Please design the insulator for the rear end of a wound stator core; 20,000 a year. Heights are from the core's end face.

The core has twelve teeth 4.2 mm wide, at 0°, 30° and so on. Its bore is 27.8 mm, the slots are 1.8 mm open, widen behind the tooth tips at 14.9 mm and end at 23.5 mm, both measured out along the tooth's centre line, and three 1.5 mm holes lie on a 51 mm circle from 90°. Paper 0.25 mm thick lines the slots and stands 0.8 mm out of the core. The frame, with a 54 mm bore, is heated to 170 °C and shrunk onto the core afterwards, and passes over this piece on its way.

A needle winds enamelled 0.25 mm wire round each tooth and this piece together. The coil builds up 0.9 mm at the bore end and 3.1 mm at the outer end.

Each coil ends on two pins, 0.64 mm square and 4.5 mm long, 24.5 mm out along the tooth's centre line and 2.5 mm to either side. A ring board, 52.2 mm across and 0.8 mm thick, is soldered on them with its underside at 4.4 mm. Everything is then potted, and runs at up to about 100 °C.

The piece must insulate, hold 24 pins during soldering and stay stiff when warm, so it is moulded in glass-filled, flame-retardant PBT.

A 1.2 mm plate copies the core's teeth and slots. Where the wire bends over a tooth the edges are rounded to 0.4 mm, to spare the enamel. At the bore end a cheek 1.3 mm high keeps the 0.9 mm of winding from slipping inward.

The outer cheeks are 2 mm thick because they carry the pins. Each pin sits 2.6 mm deep in a 0.81 mm round hole. The pin measures 0.9 mm over its corners, so they bite. Standoffs 0.6 mm high lift the board to 4.4 mm, just over the coils, and the pins pass 0.5 mm beyond it. The cheeks rise only 2.6 mm above the plate, so the top 0.5 mm of the coil's 3.1 mm stands over them; there only the standoffs, 2.8 mm wide and up to 3.2 mm above the plate, keep the wire from slipping outward.

Three pegs of 1.4 mm locate the piece on the core. The rim is 52.6 mm, with a flat 0.6 mm deep for the gate, so its stub stays clear of the frame.

The part in build123d (millimetres):

```python
"""Rear insulator. Its outer cheeks hold all 24 pins and carry the connection board."""

from math import cos, radians, sin, tan
from build123d import *

LEAD_IN = 0.3
TEETH = 12
SHEET_T, SHEETS = 0.5, 28
STACK_L = SHEETS * SHEET_T
STACK_AT = 13.3
STACK_END = STACK_AT + STACK_L
STATOR_BORE, TOOTH_W, SHOE_R, YOKE_R, SLOT_OPENING = 27.8, 4.2, 14.9, 23.5, 1.8
PUNCH_R = 0.25
STACKING_PCD = 51
CAP_PEG_D = 1.4
CAP_PEG_L = 1.5
CAP_D, CAP_T, CAP_WALL, CAP_EDGE_R = 52.6, 1.2, 0.9, 0.4  # the insulators on the stack's ends
INNER_CHEEK, OUTER_CHEEK = (5.8, 1.3), (10.4, 3.3)  # wide, and high above the plate; the 3.3 is not used here, where the outer cheeks end at the pins' face, 2.6 above the plate
MOULD_DRAFT = 0.6
GATE_FLAT = 0.6  # sinks the gate's vestige into the rim
PIN_WALL, STANDOFF_W, STANDOFF_H = 2, 2.8, 0.6
PIN_HOLE = 0.81
PIN_DEPTH = 2.6
PIN_PITCH = 5
PIN_R = YOKE_R + PIN_WALL / 2
RING_AT = 31.7
PIN_FACE = RING_AT - STANDOFF_H
UP = (Align.CENTER, Align.CENTER, Align.MIN)
DOWN = (Align.CENTER, Align.CENTER, Align.MAX)


def slope(angle):
    return tan(radians(angle))


def polar(r, angle):
    return r * cos(radians(angle)), r * sin(radians(angle))


def circle_of(pcd, count, start):
    return [polar(pcd / 2, start + k * 360 / count) for k in range(count)]


TOOTH_ANGLES = [k * 360 / TEETH for k in range(TEETH)]
SLOT_ANGLE = 180 / TEETH
STACKING_HOLES = circle_of(STACKING_PCD, 3, 90)
COIL_PINS = [tuple(Vector(PIN_R, side * PIN_PITCH / 2).rotate(Axis.Z, a))[:2] for a in TOOTH_ANGLES for side in (-1, 1)]


def half_pitch(x, gap=0.0):
    """How far from a tooth's centre line, at x along it, a gap in the middle of the slot begins."""
    return x * slope(SLOT_ANGLE) - gap / 2 / cos(radians(SLOT_ANGLE))


def slot_corners(inset=0.0):
    """One side of a slot that lies along +X: from the opening along the shoe, the tooth and the yoke to the middle."""
    shoe, yoke, flank = SHOE_R + inset, YOKE_R - inset, TOOTH_W / 2 + inset
    corners = [(shoe, half_pitch(shoe, SLOT_OPENING)), (shoe, flank), (yoke, flank), (yoke, half_pitch(yoke))]
    return [tuple(Vector(corner).rotate(Axis.Z, -SLOT_ANGLE))[:2] for corner in corners]


def slot_outline(inset=0.0):
    """A slot along +X with its opening into the bore; with an inset, the room inside its liner."""
    side = [(STATOR_BORE / 2 - 1, -SLOT_OPENING / 2), *slot_corners(inset)]
    with BuildSketch() as sketch:
        Polygon(*side, *[(x, -y) for x, y in side[-2::-1]], align=None)
        if not inset:
            fillet(sketch.vertices().filter_by(lambda v: abs(v.Y) > SLOT_OPENING), PUNCH_R)
    return sketch.sketch


def toothed_ring(d):
    """Yoke and twelve teeth with shoes."""
    slot = slot_outline()
    with BuildSketch() as sketch:
        Circle(d / 2)
        Circle(STATOR_BORE / 2, mode=Mode.SUBTRACT)
        with PolarLocations(0, TEETH, SLOT_ANGLE):
            add(slot, mode=Mode.SUBTRACT)
    return sketch.sketch


def insulator(wall, wall_h):
    """Covers one end of the stack, on z = 0, with a cheek at each end of each coil, three pegs and a flat for the gate."""
    plate = toothed_ring(CAP_D)
    with BuildPart() as part:
        extrude(plate, amount=CAP_T)
        split(bisect_by=Plane.YZ.offset(CAP_D / 2 - GATE_FLAT), keep=Keep.BOTTOM)
        # the wire runs over round edges
        with BuildSketch(Plane.YZ.offset(SHOE_R + PUNCH_R), mode=Mode.PRIVATE) as corners:
            Rectangle(TOOTH_W + PUNCH_R, 2 * CAP_T + PUNCH_R)
            RectangleRounded(TOOTH_W, 2 * CAP_T, CAP_EDGE_R, mode=Mode.SUBTRACT)
        rounding = extrude(corners.sketch, amount=YOKE_R - SHOE_R - 2 * PUNCH_R, mode=Mode.PRIVATE)
        with PolarLocations(0, TEETH):
            add(rounding, mode=Mode.SUBTRACT)
        with BuildSketch(Plane.XY.offset(CAP_T)):
            with PolarLocations(SHOE_R - CAP_WALL / 2, TEETH):
                Rectangle(CAP_WALL, INNER_CHEEK[0])
        extrude(amount=INNER_CHEEK[1])
        with BuildSketch(Plane.XY.offset(CAP_T)):
            with PolarLocations(YOKE_R + wall / 2, TEETH):
                Rectangle(wall, OUTER_CHEEK[0])
        extrude(amount=wall_h, taper=MOULD_DRAFT)
        with Locations(*STACKING_HOLES):
            Cylinder(CAP_PEG_D / 2, CAP_PEG_L, align=DOWN)
        chamfer(part.edges().group_by(Axis.Z)[0], LEAD_IN)
    return part.part


face = PIN_FACE - STACK_END
cap = insulator(PIN_WALL, face - CAP_T)
with BuildPart() as part:
    add(cap)
    with Locations((0, 0, face)):
        with PolarLocations(PIN_R, TEETH):
            Box(PIN_WALL - CAP_EDGE_R / 2, STANDOFF_W, STANDOFF_H, align=UP)
        with Locations(*COIL_PINS):
            Cylinder(PIN_HOLE / 2, PIN_DEPTH, align=DOWN, mode=Mode.SUBTRACT)

result = part.part
```
